Last intermediate gear in a wheel drive, just before the output.

- Datum: the gear case's inner floor; heights are along the shafts.
- It turns on a fixed steel pin of 2 mm. A boss 4 mm across rises round the pin to 0.6, and the cover's flat face lies at 9.5.
- Input: a PA6 pinion of 12 teeth, shift +0.3, 13.5 mm away, toothed from 0.35 to 5.15. The step is 3.5:1.
- Output: a PA6 wheel of 48 teeth, shift −0.3, 15 mm away, toothed from 5.15 to 8.75. The step is 4:1.
- All teeth: module 0.5, 20°.
- The output wheel carries 0.05 N·m in normal running and 0.2 at most; this gear turns at about 250 rpm.
- Closed case, greased once for life.
- 200,000 a year, two per robot.

The two steps fix 42 teeth for the wheel and 12 for the pinion, and I mould both as one piece. The pinion is the weak point. At 0.2 N·m on the output, its teeth carry 200 / 12 = 17 N. Over 3.6 mm of face, that bends them with about 31 MPa, and normal running with 8. Acetal bears this, and wears little against the PA6 gears on both sides.

The pinion has a shift of +0.3, which avoids undercut and thickens its roots; the wheel has −0.3. The wheel's rim is 3.6 mm wide. Its web is recessed by 1 mm from both faces, so that rim and hub cool evenly and stay round.

The body is 8.6 mm long between boss and cover, with 0.3 of end play. At the cover, a 4.2 mm hub stands 0.2 proud of the teeth and takes the rubbing. The bore has 0.12 mm of play on the pin.

CAD program (CadQuery, mm):

```python
"""Third gear."""

import math
import cadquery as cq

MODULE, SHIFT, BACKLASH = 0.5, 0.3, 0.1
PINION = 12
THIRD = 42
GEAR_FACE = 3.6
GEAR_LENGTH = 9.2
GEAR_PIN = 2
GEAR_STEP = 0.6
GEAR_HUB_R = 3.8


def tan(degrees):
    return math.tan(math.radians(degrees))


def polar(radius, angle):
    return radius * math.cos(math.radians(angle)), radius * math.sin(math.radians(angle))


def gear_outline(teeth, z):
    """Involute teeth, the first along +x. Pinions are shifted out and wheels in; the wheels give the backlash."""
    shift, thinning = (SHIFT, 0) if teeth == PINION else (-SHIFT, BACKLASH)
    pitch = MODULE * teeth / 2
    base, root, tip = pitch * math.cos(math.radians(20)), pitch + MODULE * (shift - 1.25), pitch + MODULE * (shift + 1)
    start = base if base > root + 0.2 else root
    middle = (start + tip) / 2

    def involute(radius):
        pressure = math.acos(min(base / radius, 1))
        return math.tan(pressure) - pressure

    def half(radius):
        return math.degrees((MODULE * (math.pi / 2 + 2 * shift * tan(20)) - thinning) / (2 * pitch) + involute(pitch) - involute(radius))

    outline = cq.Workplane("XY", origin=(0, 0, z)).moveTo(*polar(root, -half(root)))
    for turn in (360 * k / teeth for k in range(teeth)):
        if start > root:
            outline = outline.lineTo(*polar(start, turn - half(start)))
        outline = (
            outline.threePointArc(polar(middle, turn - half(middle)), polar(tip, turn - half(tip)))
            .lineTo(*polar(tip, turn + half(tip)))
            .threePointArc(polar(middle, turn + half(middle)), polar(start, turn + half(start)))
        )
        if start > root:
            outline = outline.lineTo(*polar(root, turn + half(root)))
        outline = outline.lineTo(*polar(root, turn + 360 / teeth - half(root)))
    return outline.close()


def gear_wheel(teeth, z, lower_hub_r, upper_hub_r):
    """A toothed rim from z up, with a web cored from both sides."""
    wheel = gear_outline(teeth, z).extrude(GEAR_FACE)
    rim_r = MODULE * teeth / 2 - 2.2
    for hub_r, face, floor in ((lower_hub_r, z, z + 1), (upper_hub_r, z + GEAR_FACE, z + GEAR_FACE - 1)):
        core = (
            cq.Workplane("XZ")
            .polyline([(hub_r, face), (hub_r + 0.1, floor), (rim_r - 0.1, floor), (rim_r, face)])
            .close()
            .revolve(360, (0, 0, 0), (0, 1, 0))
        )
        wheel = wheel.cut(core)
    return wheel


pinion = gear_outline(PINION, GEAR_STEP + GEAR_FACE).extrude(GEAR_LENGTH - 0.2 - GEAR_STEP - GEAR_FACE)
hub = cq.Workplane("XY", origin=(0, 0, GEAR_STEP)).circle(4.2 / 2).extrude(GEAR_LENGTH - GEAR_STEP)
bore = cq.Workplane("XY", origin=(0, 0, GEAR_STEP)).circle((GEAR_PIN + 0.12) / 2).extrude(GEAR_LENGTH - GEAR_STEP)

result = gear_wheel(THIRD, GEAR_STEP, GEAR_HUB_R, GEAR_HUB_R).union(pinion).union(hub).cut(bore)
```
